A user's vacuum pipe comes down onto the pump from above. This part takes the pipe and closes the top of the pump's inlet housing. Heights count from the centre of the joint with that housing.

- Pipe: G1 1/4 thread, female, vertical and on the centre line.
- Housing: flat top with an O-ring 64 × 2.5 mm in its own groove.
- Screen: a loose disc, 56 mm across and 1 mm thick, lies flush in the housing's top. It must be held down, and come out for washing.
- Four M6 × 75 cap screws on a 60 mm square. They continue past the outside of the 42 mm high housing into threads 15 mm deep.
- Yearly need: 1,200.
- Inside: air and water vapour, down to 0.5 mbar.
- Free height above the joint: 70 mm.

Vacuum itself pulls this part onto its O-ring with 0.1 × π/4 × 64² = 322 N, so the screws mainly have to hold the pipe. A gravity die casting in A356 suits the compact shape and the quantity. The underside and the thread are machined.

The G1 1/4 thread is 20 mm long, in a boss that rises to 36 mm. Even at its sloping top, 3.6 mm of wall is left round the thread.

Below the thread the passage widens to 52 mm at the joint. The rim there covers the edge of the 56 mm screen by 2 mm all round, which traps it without a fastener of its own.

The screws sit in corner pockets at a height of 20 mm. That leaves 75 − 20 − 42 = 13 mm of screw in the 15 mm threads, and the 6 mm heads stay below the 28 mm top of the square body.

The part in CadQuery (millimetres):

```python
"""Inlet flange."""

from math import radians, tan
import cadquery as cq


def corners(u, v, about=(0, 0)):
    return [(about[0] + i * u / 2, about[1] + j * v / 2) for i, j in ((1, 1), (-1, 1), (-1, -1), (1, -1))]


G114 = (41.91, 2.309)
DIE_DRAFT = 2
INLET_W = 78
INLET_SCREWS = corners(60, 60)
CAP_SEAT, CAP_TOP, CAP_RINGS, CAP_ROOM, CAP_THREAD = 20, 28, ((67, 31), (55, 36)), 52, 20
CAP_H = CAP_RINGS[-1][1]


def cone(d, z0, z1, draft=DIE_DRAFT):
    """A drafted boss, d across at z0."""
    return (
        cq.Workplane("XZ")
        .polyline([(0, z0), (d / 2, z0), (d / 2 - abs(z1 - z0) * tan(radians(draft)), z1), (0, z1)])
        .close()
        .revolve(360, (0, 0), (0, 1))
    )


def pad(origin, w, h, r, length, draft=0):
    """A block with round corners that rises from origin."""
    outline = cq.Sketch().rect(w, h).vertices().fillet(r)
    return cq.Workplane("XY", origin=origin).placeSketch(outline).extrude(length, taper=draft)


def inlet_flange_body():
    body = pad((0, 0, 0), INLET_W, INLET_W, 8, CAP_TOP, DIE_DRAFT).faces(">Z").edges().chamfer(3)
    for d, top in CAP_RINGS:
        body = body.union(cone(d, CAP_TOP, top, 20))
    for x, y in INLET_SCREWS:
        body = body.cut(pad((x * 1.3, y * 1.3, CAP_SEAT), 36, 36, 9, CAP_TOP, -DIE_DRAFT))
    room = cone(CAP_ROOM, 0, CAP_H - CAP_THREAD, 8).faces(">Z").edges().fillet(2)
    return body.cut(room)


flange = (
    inlet_flange_body()
    .copyWorkplane(cq.Workplane("XY", origin=(0, 0, CAP_H)))
    .circle(G114[0] / 2)
    .cutBlind(-CAP_H)  # G1 1/4 inlet
    .copyWorkplane(cq.Workplane("XY", origin=(0, 0, CAP_SEAT)))
    .pushPoints(INLET_SCREWS)
    .circle(6.6 / 2)
    .cutBlind(-CAP_SEAT)
)

result = flange
```
